Grip and smooth rolling of a 47 mm mecanum wheel depend on this soft cover, which sits on a polyamide core 19.2 mm long, 5.2 mm thick in the middle and 4.8 mm at its ends. Nine such rollers stand 40° apart, their axes at 45° to the wheel's axle and their middles 19 mm from it, and together they must touch the floor as one circle while each carries up to 15 N. From the roller's middle, hub shoulders lie 9.8 mm away at both ends and the hub's walls leave a radius of 4.95 mm in the middle and 3.95 mm at the ends; make 180,000 a year.

TPE grips a smooth floor and, in a grade that bonds to PA6, can be moulded straight over the core, which saves gluing 180,000 covers. The core's belly also keys it lengthwise.

The wheel's circle sets the outside. In the middle the radius must be 23.5 - 19 = 4.5 mm. Because the roller is slanted, its ends lie further from the axle and have to be thinner: 3.5 mm radius at 9.3 mm from the middle, joined by one arc. At 20°, where the next roller takes over, the outline reaches 19 cos 20° + 6.6 sin 20° + 3.5 × 0.97 = 23.5 mm, so the wheel stays round.

The tread is 18.6 mm long. It stops 0.3 mm short of each end of the core and so stays off the hub's shoulders. The soft wall is 1.9 mm thick at the crown and about 1.1 mm near the ends, where the edges are rounded 0.4 mm.

The part in build123d (millimetres):

```python
"""Roller tread."""

from build123d import *

ROLLER_R = 4.5
ROLLER_END_R = 3.5
TREAD_L = 18.6
CORE_L = 19.2
CORE_D = 5.2
CORE_END_D = 4.8


def barrel(gap=0.0, length=TREAD_L):
    """The roller's outside: an arc whose envelope round the wheel is a circle."""
    with BuildPart() as body:
        with BuildSketch(Plane.XZ):
            with BuildLine():
                ThreePointArc((ROLLER_END_R + gap, -length / 2), (ROLLER_R + gap, 0), (ROLLER_END_R + gap, length / 2))
                Polyline((ROLLER_END_R + gap, length / 2), (0, length / 2), (0, -length / 2), (ROLLER_END_R + gap, -length / 2))
            make_face()
        revolve(axis=Axis.Z)
    return body.part


def core_body():
    """Thickest in the middle, which keys the tread and gives both mould halves their draft."""
    with BuildPart() as body:
        with BuildSketch(Plane.XZ):
            Polygon((0, -CORE_L / 2), (CORE_END_D / 2, -CORE_L / 2), (CORE_D / 2, 0), (CORE_END_D / 2, CORE_L / 2), (0, CORE_L / 2), align=None)
        revolve(axis=Axis.Z)
    return body.part


body, core = barrel(), core_body()
with BuildPart() as tread:
    add(body)
    fillet([e for e in tread.edges() if e.is_closed], 0.4)
    add(core, mode=Mode.SUBTRACT)

result = tread.part
```
